Under the drive case of a waterjet head a spindle turns in spray and garnet. The nose surrounds it and keeps both out of the reducer. Depths count down from the case's underside.
- Case: four M6 threads on a 115 mm circle, the first 74 degrees counterclockwise of the motor, seen from above.
- Reducer flange: 95 mm across, 8 mm thick; its screw heads reach 11 mm.
- Spindle: 75 mm seal land from 19 to 37 mm, then 73.97 mm diameter. It turns at 60 rpm in the reducer's bearing.
- Lip seal: 75 x 90 x 10 mm, at 22 to 32 mm.
- Opposite the motor, at 49.5 mm, an index block is held by two M4 screws 16 mm apart. A 3 mm pin passes through it to the spindle; grease enters the same way.
- The swinging arm begins at 65 mm.
- The head is limited to 20 kg.
- 200 a year.

Garnet would soon wear a bare lip seal, so it meets a labyrinth first. For the lowest 21 mm the bore is 74.6 mm, which leaves 0.3 mm round the spindle. Two grooves there hold grease, fed through the pin hole.

The nose is turned from 6061-T6. Its 0.23 litres weigh 0.62 kg; in steel they would weigh 1.8 kg.

The mouth is bored 95 mm H7 and centres on the reducer's flange, so labyrinth and seal follow the spindle's own bearing. It is 13 mm deep and clears the screw heads by 2 mm. The lip seal goes in from above, onto a 3 mm ledge.

An O-ring in the top face, inside the screw circle, seals the nose to the case. The flange is 126 mm across and 15 mm thick. The barrel is 104 mm, which leaves 7 mm of wall round the seal and lets the M6 heads pass by 0.5 mm. At 64 mm overall, the nose stops 1 mm above the arm.

CAD program (FreeCAD, mm):

```python
"""C nose. Its origin is the middle of its lower end, 64 mm below the case's underside.
Z runs up the spindle's axis, which is called C, and X toward the motor.
Names in _Z are heights above the head's cutting point; the case's underside lies at 311."""

from math import radians, tan
import FreeCAD as App
import Part
from FreeCAD import Vector

PITCH = {3: 0.5, 4: 0.7, 5: 0.8, 6: 1, 8: 1.25}
TAP_DRILL = {3: 2.5, 4: 3.3, 5: 4.2, 6: 5, 8: 6.8}
RUN_OUT = 3  # the pitches that the drill goes deeper
DRILL_POINT = tan(radians(31)) / 2  # length of a 118 degree point, in diameters
CLEAR = {3: 3.4, 4: 4.5, 5: 5.5, 6: 6.6}
LEAD_IN = 0.5
ROUND = 1
ZERO_PIN = 3
CASE_Z = 311
NOSE_FLANGE_D, NOSE_FLANGE_H, NOSE_D, NOSE_Z = 126, 15, 104, 247
NOSE_H = CASE_Z - NOSE_Z
NOSE_SCREWS = (57.5, 4, 74)  # radius, number, first angle
INDEX_Z = 261.5
INDEX_SCREW_Y = 8
INDEX_THREAD = 8
C_SEAL, C_SEAL_Z, NOSE_BORE = (75, 90, 10), 279, 84
MAZE_GAP, MAZE_TOP_Z, MAZE_GROOVE, MAZE_GROOVES_Z = 0.3, 268, (78, 2), (256, 251)  # a labyrinth, packed with grease, keeps garnet from the lip
NOSE_O_RING, NOSE_GROOVE = (100, 2), (2.7, 1.5)  # bore and cord; width and depth
SPINDLE_PILOT = 74
MAZE_D = SPINDLE_PILOT + 2 * MAZE_GAP
SEAL_RAMP = 2
C_GEAR = dict(od=95)
LEFT = App.Rotation(Vector(0, 1, 0), -90)


def circle_of(pattern, z=0):
    """The places on a bolt circle (radius, number, first angle)."""
    radius, count, first = pattern
    return [App.Placement(Vector(0, 0, 0), App.Rotation(Vector(0, 0, 1), first + k * 360 / count))
            * App.Placement(Vector(radius, 0, z), App.Rotation()) for k in range(count)]


def turned(*points):
    """A turned piece, given as (radius, height) points."""
    corners = [Vector(r, 0, z) for r, z in points]
    section = Part.Face(Part.makePolygon(corners + corners[:1]))
    return section.revolve(Vector(0, 0, 0), Vector(0, 0, 1), 360)


def bore(places, d, depth):
    """Holes that go down from each place."""
    hole = Part.makeCylinder(d / 2, depth, Vector(0, 0, 0), Vector(0, 0, -1))
    return [hole.transformed(place.toMatrix()) for place in places]


def blind(places, d, depth, drill, run_out):
    """A tapped or reamed hole over the deeper one of its drill."""
    end = depth + run_out
    hole = turned((0, 0), (d / 2, 0), (d / 2, -depth), (drill / 2, -depth), (drill / 2, -end), (0, -end - DRILL_POINT * drill))
    return [hole.transformed(place.toMatrix()) for place in places]


def tapped(places, m, depth):
    return blind(places, m, depth, TAP_DRILL[m], RUN_OUT * PITCH[m])


def groove_points(r, groove, z):
    """Points of a section, going down a bore of radius r: a grease groove with its middle at z."""
    d, width = groove
    return (r, z + width / 2), (d / 2, z + width / 2), (d / 2, z - width / 2), (r, z - width / 2)


def face_groove(z, o_ring, groove):
    """The groove of an O-ring in a face that looks up."""
    inner, outer = [(sum(o_ring) + k * groove[0]) / 2 for k in (-1, 1)]
    return turned((inner, z), (outer, z), (outer, z - groove[1]), (inner, z - groove[1]))


def index_screws(out, z=0):
    return [App.Placement(Vector(-out, j * INDEX_SCREW_Y, z), LEFT) for j in (-1, 1)]


def c_zero(out, z=0):
    """Where the C axis's zero pin goes in."""
    return App.Placement(Vector(-out, 0, z), LEFT)


seal, floor, maze, maze_top = C_SEAL[1] / 2, C_SEAL_Z - NOSE_Z, MAZE_D / 2, MAZE_TOP_Z - NOSE_Z
neck, rim, room, mouth = NOSE_H - NOSE_FLANGE_H, NOSE_FLANGE_D / 2, C_GEAR["od"] / 2, floor + C_SEAL[2] + LEAD_IN
grooves = [corner for z in MAZE_GROOVES_Z for corner in groove_points(maze, MAZE_GROOVE, z - NOSE_Z)]

# The mouth centres on the reducer's flange, H7; the seal goes in from above, and the labyrinth lies under it
nose = turned((maze, 0), (NOSE_D / 2 - ROUND, 0), (NOSE_D / 2, ROUND), (NOSE_D / 2, neck),
              (rim - LEAD_IN, neck), (rim, neck + LEAD_IN), (rim, NOSE_H - LEAD_IN), (rim - LEAD_IN, NOSE_H),
              (room + LEAD_IN, NOSE_H), (room, NOSE_H - LEAD_IN), (room, neck + 2), (seal + LEAD_IN, neck + 2),
              (seal + LEAD_IN, mouth + SEAL_RAMP), (seal, mouth), (seal, floor), (NOSE_BORE / 2, floor), (NOSE_BORE / 2, maze_top),
              (maze, maze_top), *grooves)
cuts = [face_groove(NOSE_H, NOSE_O_RING, NOSE_GROOVE)]  # seals it to the case
cuts += bore(circle_of(NOSE_SCREWS, NOSE_H), CLEAR[6], NOSE_FLANGE_H)
cuts += tapped(index_screws(NOSE_D / 2, INDEX_Z - NOSE_Z), 4, INDEX_THREAD)
cuts += bore([c_zero(NOSE_D / 2, INDEX_Z - NOSE_Z)], ZERO_PIN, NOSE_D / 2)  # H7

result = nose.cut(cuts)
Part.show(result)
```
